This piece turns air pressure into the 10 mm stroke of a small slide. The datum is the cylinder's front wall with the slide extended; forward is positive.

The bore is 25 mm. A 2 mm rubber washer, 16 mm across with a 7.5 mm hole, lies between piston and wall. A side port opens at the bore's edge from 0.4 to 4.6 mm behind the wall and must never be covered.

Forward, a rod passes an O-ring and an 8 mm bore that anodising narrows by up to 0.025 mm. Other rods take the side load. The slider's seat for the rod's end is at +30 mm; an M4 screw enters 6.3 mm there.

Behind, a spring of 17.2 mm inside diameter bears at -14 mm, and a stem with a 9 mm long M6 thread seats at -18 mm. The seal is a 25 x 19 x 3.5 lip ring.

At 8 bar it pushes with 425 N and pulls with 320 N, at 300 mm/s. Yearly need: 500.

Head and rod are one piece of heat-treated 42CrMo4, so the stroke hammers no joint between them. Both are turned in one chucking, because the 24.8 mm head has only 0.1 mm of room all round and must stay off the bore. Only the seal touches. The piece is blackened and oiled.

The rod is 7.90 mm. That leaves 0.07 mm of play after coating, so it runs free of side load. A 1.5 mm cone at its end leads it through the O-ring.

Ahead of the head, a 16 mm nose carries the washer. The full diameter starts 5 mm behind the wall, so the port always opens into the ring-shaped space round the nose.

The seal's groove is 4 mm wide with a 19 mm floor. Behind the head, a 16.4 mm spigot centres the spring and gives depth for the M6 thread. The M4 thread in the rod's end is 8 mm deep, enough for the screw.

CAD program (OpenSCAD, mm):

```openscad
// Piston.

$fn = 96;

EDGE = 0.5;  // lead-in at bores and shaft ends
BREAK = 0.3;  // a broken edge
SEAL_EDGE = 0.2;  // broken edge of a moving seal's groove
TAP_LEAD = 0.2;  // countersink beyond a tapped hole's major diameter
DRILL_POINT = 118;
COARSE = [[4, 0.7], [5, 0.8], [6, 1]];  // pitch of each metric thread
BORE_END = 21.5;  // front wall of the bore, just ahead of the side port
ROD_D = 8;  // the three rods' bores, reamed H7
ROD_PLAY = 0.07;
COAT_ROOM = 0.03;  // the rods are so much thinner again: anodising takes 0.025 of it, and the guide rods' chrome 0.005
PISTON_ROD_D = ROD_D - ROD_PLAY - COAT_ROOM;
PISTON_D = 24.8;  // only its seal touches the bore
PISTON_L = 14;
NOSE_D = 16;
NOSE_L = 5;  // leaves the side port open
BUFFER_T = 2;
PISTON_GROOVE_X = -7.5;
PISTON_GROOVE_W = 4;
PISTON_GROOVE_D = 19;
SPIGOT_D = 16.4;  // centres the spring
SPIGOT_L = 4;
SPIGOT_EDGE = 1;
ROD_LEAD = 1.5;  // cone that leads the rod through its seal
ROD_SCREW = 4;
ROD_TAP = 8;
ROD_DRILL = 10;
STEM_THREAD = 6;
STEM_TAP = 10.5;
STEM_DRILL = 12;
SLIDER_X = 48.5;  // from the housing's rear face, extended
ROD_SEAT = 3;  // depth of the rods in the slider
PISTON_ROD_L = SLIDER_X + ROD_SEAT - BORE_END;
eps = 0.01;

// Tap drill of a coarse thread.
function core(thread) = thread - lookup(thread, COARSE);

// Height of a drill's point.
function point(d) = d / 2 / tan(DRILL_POINT / 2);

// Turns a half section of [x, radius] points about the x axis.
module turned(points) {
    rotate([0, 90, 0])
        rotate_extrude()
            polygon([for (p = points) [p[1], p[0]]]);
}

// Blind tapped hole with its lead-in, from the origin along +x.
module tapped_hole(thread, tap, drill) {
    r = thread / 2;
    c = core(thread) / 2;
    turned([
        [-eps, 0], [-eps, r + TAP_LEAD + eps], [TAP_LEAD, r], [tap, r],
        [tap, c], [drill, c], [drill + point(2 * c), 0]
    ]);
}

rod = PISTON_ROD_D / 2;
head = PISTON_D / 2;
groove = PISTON_GROOVE_D / 2;
back = -PISTON_L - SPIGOT_L;
groove_end = PISTON_GROOVE_X - PISTON_GROOVE_W;

module piston() {
    difference() {
        turned([
            // rod
            [PISTON_ROD_L, 0], [PISTON_ROD_L, rod - EDGE], [PISTON_ROD_L - ROD_LEAD, rod], [-BUFFER_T, rod],
            // nose
            [-BUFFER_T, NOSE_D / 2 - BREAK], [-BUFFER_T - BREAK, NOSE_D / 2], [-NOSE_L, NOSE_D / 2],
            // head and its seal's groove
            [-NOSE_L, head - EDGE], [-NOSE_L - EDGE, head],
            [PISTON_GROOVE_X + SEAL_EDGE, head], [PISTON_GROOVE_X, head - SEAL_EDGE], [PISTON_GROOVE_X, groove],
            [groove_end, groove], [groove_end, head - SEAL_EDGE], [groove_end - SEAL_EDGE, head],
            [-PISTON_L + EDGE, head], [-PISTON_L, head - EDGE],
            // spigot
            [-PISTON_L, SPIGOT_D / 2], [back + SPIGOT_EDGE, SPIGOT_D / 2], [back, SPIGOT_D / 2 - SPIGOT_EDGE], [back, 0]
        ]);
        translate([PISTON_ROD_L, 0, 0])
            rotate([0, 0, 180])
                tapped_hole(ROD_SCREW, ROD_TAP, ROD_DRILL);
        translate([back, 0, 0])
            tapped_hole(STEM_THREAD, STEM_TAP, STEM_DRILL);
    }
}

piston();
```
